- Closes the front of a flat servo motor, carries it on the machine and holds the front bearing. Datum: mounting face, z = 0, machine toward +z.
- Machine: 120 mm square, pilot 110 h7 x 3.5, four M8 bolts on 145.
- Stator frame: 119 mm square, face at z = -16, bore 109.965; its stack starts at -20.6 and may grow 1 mm forward. Four M5 bolts on 127.4, first at 57.2°; a 4 mm dowel at (-46.7, 37.9), 3 mm proud. An O-ring 110 x 1.5 seals here to IP67.
- Bearing 47 x 14 from -18.5 to -4.5, free to slide at 0 °C, with 2.5 mm of spring and shim in front.
- A 19.5 mm shaft passes without touching.
- Dished cover, 76 mm across and 4.7 mm high, three M3 screws on 66.4, wholly below the pilot's top.
- Potted end turns fill radius 29.5 to 52.5: up to -11.1 from radius 43.5 outward, sloping down to -14.6 at their inner edge.
- 800 N sideways on the bearing; 20,000 a year.

The bracket joins three round fits that must run true: pilot, frame spigot and bearing seat. At 20,000 a year I die-cast it in A380 with 0.5 mm of stock on those fits. The pilot is turned first and then held while the other two are cut.

The spigot is 109.95 mm, for 0.015 mm of mean play, and 3.6 mm long, which leaves the stack its 1 mm. The seat is 47 G6, so the ring still slides when cold aluminium closes on it. A 20.5 mm hole clears the shaft by 0.5 mm a side.

The shaft cover lies in a recess 1.5 mm below the mounting face. Under it the wall is 3.2 mm, stiffened by ribs round a bearing hub that reaches back inside the end turns. A groove 1.15 mm deep squeezes the O-ring by 23%. Pockets and blind holes core out the thick corners, which would otherwise shrink and turn porous.

CAD program (build123d, mm):

```python
"""Front bracket."""

import functools
import math
from build123d import *

FLANGE, FLANGE_T, FLANGE_R = 120, 10, 5
PILOT_D, PILOT_H = 110, 3.5
MOUNT_PCD, MOUNT_D, MOUNT_MOUTH = 145, 10, 10.8
TIE_PCD, TIE_ANGLE, TIE_MOUTH = 127.4, 57.2, 6.8
RECESS_D, RECESS_EDGE = 77.4, 0.6
RECESS_DEPTH = 1.5  # under the mounting face
BODY, CORNER_R, EDGE_R = 119, 10, 2
FRONT_L = 16
DRAFT = 1
CORE_DRAFT, STOCK, FACE_STOCK, WALL = 2, 0.5, 0.25, 2.7  # cores, machining stock and webs
SPIGOT_L, SPIGOT_PLAY, CAVITY_D, FRONT_CAVITY_D = 3.6, 0.015, 105, 106
REGISTER_GROWTH = 0.065  # FRAME_BORE is the frame as bored; shrunk on the stator, it stands this much wider at the spigot, which is sized for that
ORING_BORE = 110
GROOVE_W = 1.984
GROOVE_DEPTH = 1.15
LEAD_IN, SPIGOT_LEAD_IN = 0.5, 0.3
DOWEL_AT = (-46.7, 37.9)
DOWEL_L = 8
DOWEL_IN = 5
DOWEL_HOLE = 4.3
POCKET, TIE_POCKET = ((52.8, 34.2, 3.8), (54.8, 24.5, 2.1)), ((54.4, -26.6, 2.7), (55, -23.5, 2.1))  # x, y and radius of both ends
CORE_PIN_D, CORE_PIN_L, SIDE_PIN_AT, SIDE_PIN_D, SIDE_PIN_L = 3.6, 11, (56.6, 18), 3, 9  # cored holes in the thick places
EAR_PIN_AT, EAR_PIN_D, EAR_PIN_L = (56.2, 43.6), 3.2, 6  # cored holes in the back of the flange
RIB_T, CORE_R = 2.6, 0.8  # ribs, and the floor corners of cored holes
TAP_RUN_OUT = 1.2
DISH_FOOT_D = 52
DISH_TOP_D = 44.6
DISH_H = 3.8
DISH_PCD, DISH_TAP_L = 66.4, 6.2
SHAFT_GAP_D = 20.5  # gap seal in the front bracket
FRONT_BEARING = (20, 47, 14, 28.6)
SEAT_FIT = 0.01
FRONT_SEAT_TOP, FRONT_HUB_L, HUB_WALL = 2, 18, 4  # seat floor and hub end under the mounting face
STATOR_D = 110
SHRINK = 0.1
FRAME_BORE = STATOR_D - SHRINK
SPIGOT_D = FRAME_BORE + REGISTER_GROWTH - SPIGOT_PLAY


def polar(radius, angle):
    return radius * math.cos(math.radians(angle)), radius * math.sin(math.radians(angle))


def circle_of(pcd, count, first=0):
    return [polar(pcd / 2, first + 360 * k / count) for k in range(count)]


def four_of(point):
    return circle_of(2 * math.hypot(*point), 4, math.degrees(math.atan2(point[1], point[0])))


def eight_of(point):
    return four_of(point) + four_of((point[0], -point[1]))


def lean(depth, angle=CORE_DRAFT):
    return depth * math.tan(math.radians(angle))


MOUNT_HOLES = circle_of(MOUNT_PCD, 4, 45)
TIE_HOLES = circle_of(TIE_PCD, 4, TIE_ANGLE)
DISH_HOLES = circle_of(DISH_PCD, 3)
CORE_PINS = eight_of(DOWEL_AT)
FLANGE_PINS = CORE_PINS + circle_of(BODY, 4, 45)


def profile(*corners):
    """A face through corners (u, v), or (u, v, radius) where one is rounded."""
    with BuildSketch() as sketch:
        area = sum(a[0] * b[1] - a[1] * b[0] for a, b in zip(corners, corners[1:] + corners[:1]))
        Polygon(*[c[:2] for c in (corners if area > 0 else corners[::-1])], align=None)
        for u, v, *radius in corners:
            if radius:
                fillet(sketch.vertices().sort_by_distance((u, v, 0))[0], radius[0])
    return sketch.sketch


def half_section(*corners):
    """The same as (radius, z), to be revolved about z."""
    return Plane.XZ * profile(*corners)


def level(z):
    return Plane.XY.offset(z)


def body_outline(across):
    """A square with a recess for the key round each mounting bolt."""
    recess = 4 * CORNER_R
    centre = MOUNT_HOLES[0][0] - CORNER_R + recess / 2
    with BuildSketch() as sketch:
        Rectangle(across, across)
        with GridLocations(2 * centre, 2 * centre, 2, 2):
            RectangleRounded(recess, recess, CORNER_R, mode=Mode.SUBTRACT)
        fillet([v for v in sketch.vertices() if max(abs(v.X), abs(v.Y)) > across / 2 - 0.01], EDGE_R)
    return sketch.sketch


def corner_pockets(ends):
    """Four drop-shaped pockets that core out the thick corners."""
    (x0, y0, r0), (x1, y1, r1) = ends
    way = math.degrees(math.atan2(y1 - y0, x1 - x0))
    spread = math.degrees(math.acos((r0 - r1) / math.hypot(x1 - x0, y1 - y0)))
    big, small = (lambda a: Vector(x0, y0) + polar(r0, way + a)), (lambda a: Vector(x1, y1) + polar(r1, way + a))
    with BuildSketch() as drop:
        with BuildLine():
            ThreePointArc(big(spread), big(180), big(-spread))
            Line(big(-spread), small(-spread))
            ThreePointArc(small(-spread), small(0), small(spread))
            Line(small(spread), big(spread))
        make_face()
    return [Rot(0, 0, 90 * k) * drop.face() for k in range(4)]


def taper_pin(d, depth, draft=CORE_DRAFT):
    """A cored hole that is d across at z = 0 and narrows upward; downward for a negative depth."""
    with BuildPart() as pin:
        revolve(half_section((0, 0), (d / 2, 0), (d / 2 - lean(abs(depth), draft), depth), (0, depth)), Axis.Z)
    return pin.part


def blind_pin(d, depth):
    """The same with a rounded floor."""
    with BuildPart() as pin:
        revolve(half_section((0, 0), (d / 2, 0), (d / 2 - lean(abs(depth)), depth, CORE_R), (0, depth)), Axis.Z)
    return pin.part


def pocket_core(face, z, depth):
    with BuildPart() as core:
        extrude(level(z) * face, depth, taper=CORE_DRAFT)
        fillet(core.faces().filter_by(Plane.XY).sort_by(SortBy.AREA)[0].edges(), CORE_R)
    return core.part


def bored(d, depth, mouth=0.0, point=0.0):
    """A machined hole down from z = 0: its mouth chamfered to that diameter; a tap drill of diameter point runs on below it."""
    edge = [(mouth / 2, 0), (d / 2, (d - mouth) / 2)] if mouth else [(d / 2, 0)]
    run_out = [(point / 2, -depth), (point / 2, -depth - TAP_RUN_OUT), (0, -depth - TAP_RUN_OUT - point / 2 / math.tan(math.radians(70)))] if point else [(0, -depth)]
    with BuildPart() as hole:
        revolve(half_section((0, 0), *edge, (d / 2, -depth), *run_out), Axis.Z)
    return hole.part


def ring(outside, bore, length):
    with BuildPart() as part:
        with BuildSketch():
            Circle(outside / 2)
            Circle(bore / 2, mode=Mode.SUBTRACT)
        extrude(amount=length)
    return part.part


def seal_groove():
    return ring(ORING_BORE + 2 * GROOVE_W, ORING_BORE, GROOVE_DEPTH)


def upward(points, z):
    return [Location((x, y, z), (180, 0, 0)) for x, y in points]


def downward(points, z):
    return [Location((x, y, z)) for x, y in points]


SPIGOT_END = -FRONT_L - SPIGOT_L


@functools.cache
def front_bracket_casting():
    """z = 0 is the mounting face. The die parts on the stock above it."""
    seat_r, hub_r, cavity_r = FRONT_BEARING[1] / 2 - STOCK, FRONT_BEARING[1] / 2 + HUB_WALL, FRONT_CAVITY_D / 2
    floor, roof, low = -RECESS_DEPTH, -RECESS_DEPTH - WALL - 0.5, SPIGOT_END - STOCK
    boss_top, boss_l = floor + DISH_H - 0.4, DISH_TAP_L + 4
    with BuildPart() as casting:
        with BuildSketch(level(FACE_STOCK)):
            RectangleRounded(FLANGE, FLANGE, FLANGE_R)
        extrude(amount=-FLANGE_T - FACE_STOCK, taper=DRAFT)
        extrude(level(FACE_STOCK) * body_outline(FLANGE), -FRONT_L - STOCK - FACE_STOCK, taper=DRAFT)
        pilot_r, spigot_r = PILOT_D / 2 + STOCK, SPIGOT_D / 2 + STOCK
        revolve(half_section((0, PILOT_H), (pilot_r - 0.2, PILOT_H), (pilot_r, FACE_STOCK), (spigot_r, -FRONT_L - STOCK), (spigot_r - 0.2, low), (0, low)), Axis.Z)
        # recess for the shaft cover, round the bearing boss
        revolve(half_section((0, PILOT_H), (RECESS_D / 2 + RECESS_EDGE, PILOT_H), (RECESS_D / 2, PILOT_H - RECESS_EDGE), (RECESS_D / 2 - 0.2, floor, 0.4),
                             (DISH_FOOT_D / 2 - 0.9, floor, 1.5), (DISH_TOP_D / 2 - 0.6, boss_top, 2), (0, boss_top)), Axis.Z, mode=Mode.SUBTRACT)
        # room for the end turns, and the cored bearing seat
        revolve(half_section((0, low), (cavity_r, low), (cavity_r - lean(-low, 1.5), -STOCK, 1.5), (RECESS_D / 2 + 3, -STOCK, 1), (RECESS_D / 2 + 2, roof, 1.5),
                             (hub_r + lean(FRONT_HUB_L), roof, 1.5), (hub_r, -FRONT_HUB_L, 1), (seat_r + 0.2, -FRONT_HUB_L), (seat_r - 0.3, -FRONT_SEAT_TOP - STOCK, 0.8),
                             (SHAFT_GAP_D / 2 - STOCK, -FRONT_SEAT_TOP - STOCK), (SHAFT_GAP_D / 2 - STOCK - 0.2, FACE_STOCK), (SHAFT_GAP_D / 2 - STOCK - 0.1, boss_top), (0, boss_top)), Axis.Z, mode=Mode.SUBTRACT)
        with BuildSketch(level(floor - 0.5)):  # ribs
            with PolarLocations((hub_r + RECESS_D / 2) / 2, 6):
                Rectangle(RECESS_D / 2 - hub_r + 4, RIB_T + 0.6)
        extrude(amount=-7, taper=CORE_DRAFT)
        with BuildSketch(level(-STOCK + 0.3)):
            with PolarLocations((RECESS_D / 2 + cavity_r) / 2 + 0.75, 6):
                Rectangle(cavity_r - RECESS_D / 2 + 0.5, RIB_T + 0.7)
        extrude(amount=-7.5, taper=CORE_DRAFT)
        with Locations(*downward(DISH_HOLES, floor - 0.5)):  # bosses for the cover's screws
            add(taper_pin(7.4, 0.5 - boss_l))
        with Locations(*downward(MOUNT_HOLES, -FLANGE_T)):
            add(taper_pin(MOUNT_D - STOCK, FLANGE_T + FACE_STOCK), mode=Mode.SUBTRACT)
        with Locations(*downward(TIE_HOLES, -FRONT_L - STOCK)):
            add(taper_pin(4.1, FRONT_L + STOCK + FACE_STOCK, DRAFT), mode=Mode.SUBTRACT)
        for pocket in corner_pockets(POCKET) + corner_pockets(TIE_POCKET):
            add(pocket_core(pocket, -FRONT_L - STOCK, FRONT_L - WALL), mode=Mode.SUBTRACT)
        with Locations(*downward(FLANGE_PINS, -FRONT_L - STOCK)):
            add(blind_pin(CORE_PIN_D, CORE_PIN_L), mode=Mode.SUBTRACT)
        with Locations(*downward(eight_of(SIDE_PIN_AT), -FRONT_L - STOCK)):
            add(blind_pin(SIDE_PIN_D, SIDE_PIN_L), mode=Mode.SUBTRACT)
        with Locations(*downward(eight_of(EAR_PIN_AT), -FLANGE_T)):
            add(blind_pin(EAR_PIN_D, EAR_PIN_L), mode=Mode.SUBTRACT)
    return casting.part


FRONT_FACE_CUT = [(PILOT_D / 2 - LEAD_IN, PILOT_H), (PILOT_D / 2, PILOT_H - LEAD_IN), (PILOT_D / 2, 0)]
FRONT_SPIGOT_CUT = [(SPIGOT_D / 2 - SPIGOT_LEAD_IN, SPIGOT_END), (SPIGOT_D / 2, SPIGOT_END + SPIGOT_LEAD_IN), (SPIGOT_D / 2, -FRONT_L)]
FRONT_SEAT_R = (FRONT_BEARING[1] + 2 * SEAT_FIT) / 2
FRONT_SEAT_CUT = [(FRONT_SEAT_R + LEAD_IN, -FRONT_HUB_L), (FRONT_SEAT_R, -FRONT_HUB_L + LEAD_IN), (FRONT_SEAT_R, -FRONT_SEAT_TOP), (SHAFT_GAP_D / 2, -FRONT_SEAT_TOP), (SHAFT_GAP_D / 2, PILOT_H)]
SWING = FLANGE / 2 * math.sqrt(2)
DOWEL_DEPTH = DOWEL_L - DOWEL_IN + 1

with BuildPart() as bracket:
    add(front_bracket_casting())
    revolve(half_section(*FRONT_FACE_CUT, (SWING, 0), (SWING, PILOT_H)), Axis.Z, mode=Mode.SUBTRACT)
    revolve(half_section(*FRONT_SPIGOT_CUT, (SWING, -FRONT_L), (SWING, SPIGOT_END - 1), (CAVITY_D / 2 - 1, SPIGOT_END - 1), (CAVITY_D / 2 - 1, SPIGOT_END)), Axis.Z, mode=Mode.SUBTRACT)
    revolve(half_section(*FRONT_SEAT_CUT, (0, PILOT_H), (0, -FRONT_HUB_L)), Axis.Z, mode=Mode.SUBTRACT)
    with Locations((0, 0, -FRONT_L)):
        add(seal_groove(), mode=Mode.SUBTRACT)
    with Locations(*MOUNT_HOLES):
        add(bored(MOUNT_D, FLANGE_T, MOUNT_MOUTH), mode=Mode.SUBTRACT)
    with Locations(*TIE_HOLES):  # M5
        add(bored(5, FRONT_L, TIE_MOUTH), mode=Mode.SUBTRACT)
    with Locations(*downward(DISH_HOLES, -RECESS_DEPTH)):  # M3
        add(bored(3, DISH_TAP_L, point=2.5), mode=Mode.SUBTRACT)
    with Locations(*upward([DOWEL_AT], -FRONT_L)):
        add(bored(DOWEL_HOLE, DOWEL_DEPTH), mode=Mode.SUBTRACT)

result = bracket.part
```
